The control battery of an outdoor vehicle needs a seat on top of the welded mild steel frame. Take the seat's middle, at the frame's top, as the datum; x runs right, y forward.

- Battery: 223 x 121 mm at its upper rim, 219 x 117 below, its bottom edges rounded to 6.5 mm, 170 mm high, 12.5 kg, long side along x.
- A foam pad, 6 mm thick and 16 mm high, goes at each short end and should be squeezed to 4 mm.
- Two M6 hold-down bolts come from a clamp above, at x = 25, y = ±64. Their nuts are underneath and 11.5 mm across the corners.
- The frame offers a beam from y = 7 to 57, running across, and a tube from x = 42 to 92, running back from it.

Bumps reach 3 g, or 370 N. Rain must run off. 120 vehicles a year, one each.

The foam sets the width. A 219 mm battery with 4 mm at each end needs 227 mm inside, so the tray is 237 mm outside in 5 mm plate. Two lips, folded up to 40 mm, back the pads and stop the battery along x.

Front and back stay open. The hold-down bolts already stand there, and rain drains out. The floor is 152 mm long, which puts 12 mm of plate beyond each bolt's centre. The 6.6 mm holes fall clear of the frame: the forward nut misses the beam by about 1 mm, so the tray must be placed with care before welding. Leave the beam's front edge unwelded beside that nut, as a bead there would fill the gap.

S235 welds straight to the beam and the tube. Behind the beam the floor overhangs by up to 83 mm. Half the 370 N acting 40 mm out gives under 10 MPa, so strength does not govern. Laser cutting and two bends make the whole part.

The model, in OpenSCAD:

```openscad
// Battery tray.

$fn = 96;

CLEARANCE_6 = 6.6;
PLATE_T = 5;
FOAM_SQUEEZED = 4;
BATTERY_SIZE = [223, 121, 170];
BATTERY_INSET = 2;
TRAY_LIP = 40;
ROD_X = 25;
ROD_Y = 64;
ROD_LAND = 12;
TRAY_W = BATTERY_SIZE[0] + 2 * (FOAM_SQUEEZED - BATTERY_INSET);
eps = 0.01;

module bore(d, z0, z1, spots = [[0, 0]]) {
    for (p = spots)
        translate([p[0], p[1], z0 - eps])
            cylinder(d = d, h = z1 - z0 + 2 * eps);
}

// A rectangle standing on y = 0, with its two bottom corners rounded.
module round_bottomed(width, height, radius) {
    hull() {
        for (side = [-1, 1])
            translate([side * (width / 2 - radius), radius])
                circle(r = radius);
        translate([-width / 2, radius])
            square([width, height - radius]);
    }
}

// A U with its back on y = 0; width is the outside, radius the inside of the bends.
module channel(width, height, thickness, radius) {
    difference() {
        round_bottomed(width, height, radius + thickness);
        translate([0, thickness])
            round_bottomed(width - 2 * thickness, height - thickness + eps, radius);
    }
}

difference() {
    rotate([90, 0, 0])
        linear_extrude(height = 2 * (ROD_Y + ROD_LAND), center = true)
            channel(TRAY_W + 2 * PLATE_T, TRAY_LIP, PLATE_T, 1.2 * PLATE_T);
    bore(CLEARANCE_6, 0, PLATE_T, [[ROD_X, -ROD_Y], [ROD_X, ROD_Y]]);
}
```
